This is the body of the pump's 1.1 kW motor. It holds the stator, carries the 15.2 kg pump and sheds heat to air blown along it. Distances run back from its front face. The stator, 88.08 mm across and 70 mm long, starts at 63 mm and must stand 3 N m hot. Front flange and rear shield (at 156 mm) each bring an 88.9 x 4 mm spigot and four M5 screws on a 90 mm square. The foot bears 60 mm below the axis, on M6 screws at 26 and 98 mm, 64 mm apart. The drive box sits 64 mm above the axis, on M5 screws at 31 and 133 mm, 36 mm apart; the leads rise between the front pair, through a 19 x 2 O-ring. The fan cover's 117 mm square mouth starts at 155 mm. IP55, condensation drained; 20,000 a year.

Heat, a true stator bore and many mounting faces point to one A380 die casting with machined seats. The stator is shrunk 0.08 mm into an 88 mm bore, against a 1.5 mm shoulder. Aluminium outgrows steel, so that grip is gone after about 0.08/(88 x 0.000011) = 83 K of warming; an M5 set screw from below then stops the core from turning. The wall round the core is 4.5 mm.

Bores of 89 mm at both ends centre flange and shield with 0.1 mm play. Corner ears take their screws: plain holes in front, M5 threads behind.

Fins run lengthwise, with the air, every 9 mm. They stand parallel on each of four sides, drafted 1.5 degrees, so four slides can release them. Their tips, 56 mm from the axis, stay inside the outline of the cover's mouth. The stator parts the bore into two ends, so each has its own M6 hole underneath for a drain plug.

The model, in CadQuery:

```python
"""Motor housing."""

import math

import cadquery as cq

AXIS_H = 75
PITCH = {3: 0.5, 4: 0.7, 5: 0.8, 6: 1, 8: 1.25, 20: 1.5}
HOUSING_X, HOUSING_L, BARREL_R, SPIGOT_D, SPIGOT_L = 132, 156, 48.5, 89, 4
EARS = 90
EAR_R = 7
FRONT_EAR = 6
REAR_EAR = 8
EAR_SEAT_R, EAR_TIP_R, EAR_RISE = 58, 71, 0.6  # the ears thicken toward the barrel, as draft for the slides
FIN_PITCH, FIN_TIP, FIN_START = 9, 56, 14
CORE_X = 195
CORE_L = 70
STATOR_D = 88
FOOT_H = 15
RAIL_XS = (158, 182, 206, 230)
RAIL_Y = 32
FOOT_SCREWS = [(x, y) for x in (RAIL_XS[0], RAIL_XS[-1]) for y in (-RAIL_Y, RAIL_Y)]
BOX_X = 252
MOUNT_XS = (-89, 13)
MOUNT_Y = 18
MOUNT_Z = 139
LEAD_HOLE = 17
NECK_GLAND = 23
GLAND_DEPTH = 1.5
NECK_BOSS = 29


def level(z):
    return cq.Plane((0, 0, z), (1, 0, 0), (0, 0, 1))


def under(z):
    """The workplane of a face that looks down."""
    return cq.Plane((0, 0, z), (1, 0, 0), (0, 0, -1))


def bore(plane, points, d, depth):
    """A hole into the face at each point."""
    return cq.Workplane(plane).pushPoints(points).circle(d / 2).extrude(-depth)


def tapped(plane, points, size, depth):
    return bore(plane, points, size, depth).union(
        bore(plane, points, size - PITCH[size], depth + 2 * PITCH[size])
    )


def boss(plane, points, d, start, end, angle=1.5):
    """A drafted round at each point: d across at start, widening toward end."""
    length = abs(end - start)
    cone = cq.Solid.makeCone(
        d / 2,
        d / 2 + length * math.tan(math.radians(angle)),
        length,
        cq.Vector(0, 0, start),
        cq.Vector(0, 0, 1 if end > start else -1),
    )
    return cq.Workplane(plane).pushPoints(points).eachpoint(lambda loc: cone.moved(loc), True)


def turned(*outline):
    """The solid of revolution of (radius, z) corners."""
    return cq.Workplane("XZ").polyline(outline).close().revolve()


def square(pitch):
    return [(x * pitch / 2, y * pitch / 2) for x, y in ((1, 1), (-1, 1), (-1, -1), (1, -1))]


def ears(plane, height):
    """The four corner ears that the motor's screws go through."""
    slot = (
        cq.Workplane(plane)
        .slot2D(EARS * math.sqrt(2) + 2 * EAR_R, 2 * EAR_R, 45)
        .extrude(height, taper=2)
    )
    return slot.union(slot.mirror("YZ"))


NECK_ZS = [BOX_X + x - HOUSING_X for x in MOUNT_XS]
NECK = [(NECK_ZS[0], 0)]
TOP = cq.Plane((0, MOUNT_Z - AXIS_H, 0), (0, 0, 1), (0, 1, 0))
SOLE = cq.Plane((0, FOOT_H - AXIS_H, 0), (0, 0, 1), (0, -1, 0))
TOP_HOLES = [(z, y) for z in NECK_ZS for y in (-MOUNT_Y, MOUNT_Y)]
SOLE_HOLES = [(x - HOUSING_X, y) for x, y in FOOT_SCREWS]
STATOR_SCREW = [(CORE_X + CORE_L / 2 - HOUSING_X, 0)]  # holds the stator when heat eases its fit
WEEPS = [(10, 0), (HOUSING_L - 10, 0)]  # drain condensate from both ends
WEEP_FACE = cq.Plane((0, -FIN_TIP, 0), (0, 0, 1), (0, -1, 0))
STATOR_Z, STATOR_STOP = CORE_X - HOUSING_X, STATOR_D / 2 - 1.5
HOUSING_BORE = [
    (SPIGOT_D / 2, HOUSING_L),
    (SPIGOT_D / 2, STATOR_Z + CORE_L + 3),
    (STATOR_D / 2, STATOR_Z + CORE_L + 1),
    (STATOR_D / 2, STATOR_Z),
    (STATOR_STOP, STATOR_Z),
]


def housing_room():
    """The bore as cast: two drafted cores meet at the stator's shoulder."""
    return turned(
        (0, 0),
        (SPIGOT_D / 2 - 0.5, 0),
        (STATOR_STOP, STATOR_Z),
        (STATOR_STOP, STATOR_Z + 0.6),
        (STATOR_D / 2 - 1, STATOR_Z + 0.6),
        (SPIGOT_D / 2 - 0.5, HOUSING_L),
        (0, HOUSING_L),
    )


def housing_casting():
    root, length = 32, HOUSING_L - FIN_START - 1
    part = (
        ears(level(0), FRONT_EAR + EAR_RISE)
        .union(ears(under(HOUSING_L), REAR_EAR))
        .cut(
            turned(
                (BARREL_R - 1, FRONT_EAR + EAR_RISE),
                (EAR_SEAT_R, FRONT_EAR),
                (EAR_TIP_R, FRONT_EAR),
                (EAR_TIP_R, HOUSING_L - REAR_EAR + EAR_RISE),
                (BARREL_R - 1, HOUSING_L - REAR_EAR),
            )
        )
        .union(cq.Workplane("XY").circle(BARREL_R).extrude(HOUSING_L))
    )
    for (x, y), count in (((1, 0), 8), ((-1, 0), 8), ((0, 1), 9), ((0, -1), 7)):
        side = cq.Plane((x * root, y * root, FIN_START + length / 2), (0, 0, 1), (x, y, 0))
        part = part.union(
            cq.Workplane(side)
            .rarray(FIN_PITCH, FIN_PITCH, 1, count)
            .rect(length, 3)
            .extrude(FIN_TIP - root, taper=1.5)
        )

    # foot rails; with the fins they bar the fan cover's mouth to a finger
    rails = (
        cq.Workplane(SOLE)
        .workplane(offset=-29)
        .pushPoints([(86, RAIL_Y + 4), (86, -RAIL_Y - 4)])
        .rect(136, 5)
        .extrude(27, taper=1.5)
    )
    pads = (
        cq.Workplane(SOLE)
        .workplane(offset=-3)
        .pushPoints([(x - HOUSING_X, s * (RAIL_Y + 4)) for x in RAIL_XS[1:-1] for s in (-1, 1)])
        .rect(12, 3.4)
        .extrude(3, taper=3)
    )
    return (
        part.union(rails)
        .union(pads)
        .union(boss(SOLE, SOLE_HOLES, 11, 0, -30, 1))
        .union(boss(SOLE, STATOR_SCREW, 10, 0, -14, 1))
        .union(boss(WEEP_FACE, WEEPS, 11, 0, -10, 1))
        .union(boss(TOP, TOP_HOLES, 9.5, 0, -23, 1))
        .union(boss(TOP, NECK, NECK_BOSS, 0, -19))
        .cut(boss(SOLE, SOLE_HOLES, 3.7, -22, 1, 1))
        .cut(boss(SOLE, STATOR_SCREW, 3.3, -12, 1, 1))
        .cut(boss(WEEP_FACE, WEEPS, 3.7, -8, 1, 1))
        .cut(boss(TOP, TOP_HOLES, 3.1, -16, 1, 1))
        .cut(housing_room())
        .cut(boss(TOP, NECK, LEAD_HOLE, -24, 1))
    )


result = (
    housing_casting()
    .cut(turned((0, HOUSING_L), *HOUSING_BORE, (0, STATOR_Z)))
    .cut(bore(under(0), [(0, 0)], SPIGOT_D, SPIGOT_L + 1))
    .cut(bore(under(0), square(EARS), 5.5, FRONT_EAR))
    .cut(bore(level(HOUSING_L), square(EARS), 5, REAR_EAR))
    .cut(tapped(SOLE, SOLE_HOLES, 6, 11))
    .cut(bore(SOLE, STATOR_SCREW, 5, 18))
    .cut(bore(WEEP_FACE, WEEPS, 6, 14))
    .cut(tapped(TOP, TOP_HOLES, 5, 10))
    .cut(bore(TOP, NECK, NECK_GLAND, GLAND_DEPTH))
)
```
